On the side of a robot's turret a cable conduit starts its free loop to the moving arm. It needs a firm support there, clear of the casting.

Datum: a point on the turret's vertical machined pad. The pad reaches 42 mm to either side, 8 below and 46 above. It has two M6 threads, 22 to either side and 27 above the datum. The conduit's plastic clamp has a foot of 72 x 30 and hangs downward. Its foot lies level with the datum, and its centre is 90 mm out from the pad. Two M6 screws come up through the clamp, 29 to either side of its centre, and no nut can be held above.

The loop swings with every cycle; allow 200 N up or down at the clamp for a snag. Oil mist, indoors. We need 150 a year.

Two flat faces at a right angle call for one piece of sheet with a single bend. Laser-cut S235 does it without tooling, and paint protects it from the oil mist.

The thickness comes from the threads. With no nut above, the clamp's screws must hold in the sheet itself, and 6 mm gives an M6 six turns. The same thickness makes the bracket stiff: 200 N at 84 mm from the bend, on a section 76 wide, gives 16,800 / 456 = 37 MPa.

The short leg goes up the pad for 38 mm and has two 6.6 holes at 27. An upward snag is the worst for the screws: it tips the bracket about its top edge, 11 mm above them, and together they see 200 × 90 / 11 = 1,640 N.

The long leg reaches 108 mm out, 3 mm past the clamp's foot. Its underside is level with the datum. The width of 76 covers the 72 mm foot. The inner bend radius is 6, equal to the thickness.

The model, in CadQuery:

```python
"""Conduit bracket. Bent once; its short leg lies on z = 0."""

import cadquery as cq

M6, M6_CLEAR = 6, 6.6
BRACKET_W = 76
BRACKET_T = 6
BRACKET_UP = 38
BRACKET_OUT = 108
BRACKET_SCREWS, BRACKET_CLAMP = [(-22, 27), (22, 27)], 90
CLAMP_SCREWS = [(-29, 0), (29, 0)]

BRACKET_UNDER = cq.Workplane("XZ", origin=(0, 0, BRACKET_CLAMP))

t = BRACKET_T
bracket = (
    cq.Workplane("YZ")
    .polyline([(0, 0), (BRACKET_UP, 0), (BRACKET_UP, t), (t, t), (t, BRACKET_OUT), (0, BRACKET_OUT)])
    .close()
    .extrude(BRACKET_W / 2, both=True)
    .edges(cq.selectors.NearestToPointSelector((0, t, t)))
    .fillet(t)
    .edges(cq.selectors.NearestToPointSelector((0, 0, 0)))
    .fillet(2 * t)
)

# screws
bracket = (
    bracket.copyWorkplane(cq.Workplane("XY", origin=(0, 0, t)))
    .pushPoints(BRACKET_SCREWS)
    .hole(M6_CLEAR, t + 2)
)

# screws of the clamp
bracket = bracket.copyWorkplane(BRACKET_UNDER).pushPoints(CLAMP_SCREWS).hole(M6, t + 2)

result = bracket
```
